This housing carries the crankshaft and guides of an upright two-cylinder gas compressor, 20 a year. Lengths count from its front face, heights from the crank's axis, 280 above the deck. Cylinders stand at 270 and 670, on faces 540 up, each with a Ø139.94 spigot and four M12 screws on a circle of 266; below them run crossheads, Ø139.9, from 135 to 370 up. Gas forces reach 16 kN a cylinder. The crank sweeps a radius of 125. Its front bearing, 140 × 33, starts at 40; the rear one sits in a shield with a Ø260 spigot and four M12 on 296, at 840. Four M16 deck bolts lie at 80 and 760, 255 to each side. Oil is splashed from a sump, the big ends need access, and nitrogen hoses enter above the guides.

Bores in line and stiffness matter most, so this is one iron casting, made in sand at this volume. It is 450 wide with walls of 20.

Each guide is bored Ø140 right through the neck above it. The cylinder's spigot enters the same bore, so crosshead and piston line up from one cut. Ribs 16 thick tie the guides to the walls. The screws share 16 kN, or 47 MPa each.

The front bearing's seat is closed by 30 of wall, so no shaft seal is needed there. The crank goes in through the Ø260 opening at the rear, which clears its sweep of Ø250. A second opening of Ø260 in the side gives access to the big ends; both also support the core.

The necks are solid iron, 77 thick beside walls of 20, and need feeders in the mould. Pads on them take the nitrogen hoses; three bosses take the oil drain, sight glass and breather.

The part in CadQuery (millimetres):

```python
"""Crankcase. Its sump holds the splash oil. The threads of the cylinders' screws take the lifting eyes."""

import cadquery as cq

TAIL_BORE = 7.5  # of the tails of the small hoses
DECK_Z = 890
CRANK_Z = 1170
CASE_W, CASE_L, CASE_TOP, CASE_CHAMFER, CASE_WALL = 450, 840, 440, 95, 20
CASE_FOOT = DECK_Z - CRANK_Z
NECK_D, NECK_H = 294, 100  # each cylinder stands on a neck of the crankcase, which is its distance piece
NECK_TOP = CASE_TOP + NECK_H
NECK_PAD, NECK_PORT_SIDE, NECK_PORT_Z = (155, 124), 35, 480  # reach and width of the pad for the purge hoses
CASE_BOLTS = [(x, y) for y in (80, 760) for x in (-255, 255)]
CASE_RIB_T, CASE_RIB_Z, CASE_ROOF_T, CAST_FOOT_T, BOSS_H = 16, 200, 30, 20, 5
OIL_PORT_Y, OIL_PORTS = 180, ((CASE_FOOT + CASE_WALL + 12, 20), (-125, 33), (150, 27))  # z and thread of drain, sight glass and breather
COVER_D = 330
COVER_Y = 330
COVER_Z = -20
COVER_SEAT = 20
COVER_CIRCLE = 296
OPENING_D = 260
THROWS = ((270, 1), (670, -1))  # y, and whether the crank pin stands up or down
BEARING_D = 140
BEARING_W = 33
BEARING_Y = (40, 785)
BEARING_SEAT = BEARING_D - 0.03
CROSSHEAD_D = 140
GUIDE_FOOT_Z = 165
HEAD_CIRCLE = 266
HEAD_SCREW_TURN = 10
COVER_THREAD_L = 25
HOSE_THREAD = 16
HOSE_THREAD_L = 20


def cuboid(x0, x1, y0, y1, z0, z1):
    return cq.Workplane(origin=(x0, y0, z0)).box(x1 - x0, y1 - y0, z1 - z0, centered=False)


half, shoulder, ceiling = CASE_W / 2, CASE_TOP - CASE_CHAMFER, CASE_TOP - CASE_ROOF_T
side = [(half - CASE_WALL, CASE_FOOT + CASE_WALL), (half - CASE_WALL, shoulder - 10), (half - CASE_CHAMFER, ceiling)]
room = (
    cq.Workplane("XZ", origin=(0, CASE_WALL, 0))
    .polyline(side + [(-x, z) for x, z in reversed(side)])
    .close()
    .extrude(-(CASE_L - 2 * CASE_WALL))
    .edges()
    .fillet(8)
)
room = room.cut(cuboid(-CASE_RIB_T / 2, CASE_RIB_T / 2, 0, CASE_L, CASE_RIB_Z, CASE_TOP))
for y, _ in THROWS:  # ribs tie the crosshead guides to the walls
    room = room.cut(cuboid(-half, half, y - CASE_RIB_T / 2, y + CASE_RIB_T / 2, CASE_RIB_Z, CASE_TOP))
    room = room.cut(cq.Workplane(origin=(0, y, GUIDE_FOOT_Z)).circle((CROSSHEAD_D + 36) / 2).extrude(CASE_TOP))
room = room.cut(cq.Workplane("XZ").circle((BEARING_D + 50) / 2).extrude(-(BEARING_Y[0] + BEARING_W)))

part = cuboid(-half, half, 0, CASE_L, CASE_FOOT, CASE_TOP).edges("|Y and >Z").chamfer(CASE_CHAMFER).cut(room)

for y, _ in THROWS:
    part = part.union(cq.Workplane(origin=(0, y, ceiling)).circle(NECK_D / 2).extrude(NECK_TOP - ceiling))
    part = part.union(cuboid(0, NECK_PAD[0], y - NECK_PAD[1] / 2, y + NECK_PAD[1] / 2, ceiling, NECK_PORT_Z + 22))
    part = part.cut(cq.Workplane(origin=(0, y, GUIDE_FOOT_Z)).circle(CROSSHEAD_D / 2).extrude(CASE_TOP))
    part = part.cut(
        cq.Workplane(origin=(0, y, NECK_TOP))
        .polarArray(HEAD_CIRCLE / 2, HEAD_SCREW_TURN, 360, 4)
        .circle(12 / 2)
        .extrude(-COVER_THREAD_L)
    )
    for length, d in ((HOSE_THREAD_L, HOSE_THREAD), (NECK_PAD[0], TAIL_BORE)):
        part = part.cut(
            cq.Workplane("YZ", origin=(NECK_PAD[0], y, NECK_PORT_Z))
            .pushPoints([(-NECK_PORT_SIDE, 0), (NECK_PORT_SIDE, 0)])
            .circle(d / 2)
            .extrude(-length)
        )

bearing = cq.Workplane("XZ", origin=(0, BEARING_Y[0], 0))
part = part.cut(bearing.circle(BEARING_SEAT / 2).extrude(-BEARING_W))
part = part.cut(bearing.circle((BEARING_D - 14) / 2).extrude(10))

end = cq.Workplane("XZ", origin=(0, CASE_L, 0))
part = part.cut(end.circle(OPENING_D / 2).extrude(CASE_WALL))
part = part.cut(end.polarArray(COVER_CIRCLE / 2, 45, 360, 4).circle(12 / 2).extrude(CASE_WALL))

cover = cq.Workplane("YZ", origin=(-half - COVER_SEAT, COVER_Y, COVER_Z))
part = part.union(cover.circle((COVER_D + 10) / 2).extrude(COVER_SEAT))
part = part.cut(cover.circle(OPENING_D / 2).extrude(COVER_SEAT + CASE_WALL))
part = part.cut(cover.polarArray(COVER_CIRCLE / 2, 45, 360, 4).circle(12 / 2).extrude(COVER_THREAD_L))

for z, d in OIL_PORTS:
    port = cq.Workplane("YZ", origin=(half + BOSS_H, OIL_PORT_Y, z))
    part = part.union(port.circle((d + 26) / 2).extrude(-BOSS_H))
    part = part.cut(port.circle(d / 2).extrude(-(BOSS_H + CASE_WALL + 10)))

# Cast feet for M16.
feet = cq.Workplane(origin=(0, 0, CASE_FOOT)).pushPoints(CASE_BOLTS)
part = part.union(feet.rect(70, 70).extrude(CAST_FOOT_T))
part = part.cut(feet.circle(18 / 2).extrude(CAST_FOOT_T))

result = part
```
